Design the rest for one foot of a seated pilot in an open aircraft; each aircraft has two, so 20 are needed a year. It fastens to a flat deck by two M6 screws on its centreline, the second 74 mm behind the first, and holds a wet shoe at 55 degrees to the deck without letting it slide off sideways. When the pilot braces, the ball of the foot pushes with 500 N square to the sole, at a point 97 mm ahead of the front screw and 98 mm above the deck.

One piece of 8 mm 5052-H32 sheet does the job: laser-cut flat, then bent. The foot of the plate lies on the deck under both screws. The tread rises from a crease 34 mm ahead of the front screw, folded by 55 degrees over a 12 mm inner radius.

The neck at that crease is 54 mm wide and is the weakest place. The push acts 110 mm up the slope, so the stress is 500 x 110 / (54 x 8² / 6) = 95 MPa, about half the alloy's yield.

Above the neck the tread widens to 96 mm. A wing on each side turns up 30 degrees toward the shoe and keeps it from sliding off. Windows through tread and wings save weight and give a wet sole edges to grip. They start 34 mm above the crease, so the neck stays whole.

CAD program (CadQuery, mm):

```python
"""Foot plate."""

from math import cos, radians, sin, tan
import cadquery as cq

FOOT_X = -756
FOOT_T = 8
FOOT_NECK = 27
FOOT_SLOPE = 55
FOOT_SCREW_X = (-722, -648)
CLEAR = {3: 3.4, 4: 4.5, 5: 5.5, 6: 6.6, 8: 9, 10: 11, 12: 12.2}


def flanks(half):
    """An outline from its half on the + side of the second axis."""
    return [*half, *((x, -y) for x, y in reversed(half))]


def outline(corners, radius):
    """A plate on XY through (x, y), with rounded corners."""
    return cq.Workplane("XY").polyline(corners).close().extrude(FOOT_T).edges("|Z").fillet(radius)


def bend_sizes(angle, radius):
    """Setback from the crease and length in the flat of a bend with this inner radius."""
    factor = 0.38 if radius <= FOOT_T else 0.43 if radius <= 3 * FOOT_T else 0.5
    return radius * tan(radians(angle) / 2), radians(angle) * (radius + factor * FOOT_T)


def wing_bend(blank, start, allowance, angle, radius):
    """The part of the blank that curves up into a wing, with ends that follow the blank's edge."""
    centre = radius + FOOT_T

    def section(f, a, b):
        y, z = sin(radians(angle) * f), -cos(radians(angle) * f)
        inner, outer = radius - 1, radius + FOOT_T + 1
        return cq.Wire.makePolygon(
            [cq.Vector(x, start + y * r, centre + z * r) for x, r in ((a, inner), (b, inner), (b, outer), (a, outer))],
            close=True,
        )

    rows = []
    for f in (k / 8 for k in range(9)):
        y = start + allowance * f
        line = cq.Edge.makeLine(cq.Vector(-400, y, FOOT_T / 2), cq.Vector(600, y, FOOT_T / 2))
        reach = sorted(v.X for v in line.intersect(blank.val()).Vertices())
        rows.append(cq.Vector(f, reach[0], reach[-1]))
    first = rows[0] * 3 - rows[1] * 3 + rows[2]
    last = rows[-1] * 3 - rows[-2] * 3 + rows[-3]
    loft = cq.Solid.makeLoft([section(*row.toTuple()) for row in (first, *rows, last)])

    roll = (
        cq.Workplane("XZ", origin=(0, start, 0))
        .center(100, 0)
        .rect(600, FOOT_T, centered=(True, False))
        .revolve(angle, (0, centre), (1, centre))
    )
    return roll.intersect(cq.Workplane(obj=loft))


def foot_plate():
    """Drawn for y = 0, with its wings turned toward the pilot; it bears 500 N.

    The solid comes out with its tread flat: x runs up the slope from the crease, and z = 0 is the tread's underside."""
    neck_radius, wing_radius, wing_angle, wing_length, wing_y = 12, 8, 30, 38, 48
    neck_setback, neck_allowance = bend_sizes(FOOT_SLOPE, neck_radius)
    wing_setback, wing_allowance = bend_sizes(wing_angle, wing_radius)
    neck_shift = neck_allowance - 2 * neck_setback
    wing_shift = wing_allowance - 2 * wing_setback

    # the blank in the flat
    foot_end = FOOT_SCREW_X[1] + 14 - FOOT_X
    crease_y, tip_y = wing_y + wing_shift / 2, wing_y + wing_length + wing_shift
    blank = outline(flanks([
        (-foot_end - neck_shift, FOOT_NECK), (20, FOOT_NECK), (48, crease_y),
        (78, tip_y), (146, tip_y), (172, crease_y), (208, 24),
    ]), 10)

    # windows
    blank = blank.cut(outline(flanks([(148, 34), (170, 34), (196, 17)]), 4))
    for s in (-1, 1):
        blank = (
            blank
            .cut(outline([(34, 7 * s), (36, 21 * s), (54, 36 * s), (82, 36 * s), (82, 7 * s)], 4))
            .cut(outline([(94, 7 * s), (94, 36 * s), (136, 36 * s), (136, 7 * s)], 4))
            .cut(outline([(70, 60 * s), (84, 76 * s), (140, 76 * s), (152, 60 * s)], 3))
        )

    # screw holes
    blank = blank.cut(
        cq.Workplane("XY")
        .pushPoints([(FOOT_X - x - neck_shift, 0) for x in FOOT_SCREW_X])
        .circle(CLEAR[6] / 2)
        .extrude(FOOT_T)
    )

    # tread
    wing_start = wing_y - wing_setback
    tread = blank.intersect(
        cq.Workplane("XY", origin=(neck_setback, 0, 0))
        .box(300, 2 * wing_start, FOOT_T, centered=(False, True, False))
    )

    # foot, turned up about its crease
    foot = (
        blank.intersect(
            cq.Workplane("XY", origin=(neck_setback - neck_allowance - 200, 0, 0))
            .box(200, 100, FOOT_T, centered=(False, True, False))
        )
        .translate((neck_shift, 0, 0))
        .rotate((0, 0, FOOT_T), (0, 1, FOOT_T), FOOT_SLOPE)
    )
    neck = (
        cq.Workplane("YZ", origin=(neck_setback, 0, 0))
        .center(0, 0)
        .rect(2 * FOOT_NECK, 2 * FOOT_T)
        .extrude(1)
        if False else
        cq.Workplane("YZ", origin=(neck_setback, 0, 0))
        .polyline([(-FOOT_NECK, 0), (FOOT_NECK, 0), (FOOT_NECK, FOOT_T), (-FOOT_NECK, FOOT_T)])
        .close()
        .revolve(FOOT_SLOPE, (0, neck_radius + FOOT_T), (1, neck_radius + FOOT_T))
    )

    # wings, turned up about their creases
    wing = (
        blank.intersect(
            cq.Workplane("XY", origin=(0, wing_start + wing_allowance, 0))
            .box(300, 100, FOOT_T, centered=False)
        )
        .translate((0, -wing_shift, 0))
        .rotate((0, wing_y, FOOT_T), (1, wing_y, FOOT_T), wing_angle)
        .union(wing_bend(blank, wing_start, wing_allowance, wing_angle, wing_radius), tol=1e-3)
    )

    return (
        tread
        .union(neck, tol=1e-3)
        .union(foot, tol=1e-3)
        .union(wing, tol=1e-3)
        .union(wing.mirror("XZ"), tol=1e-3)
    )


result = foot_plate()
```
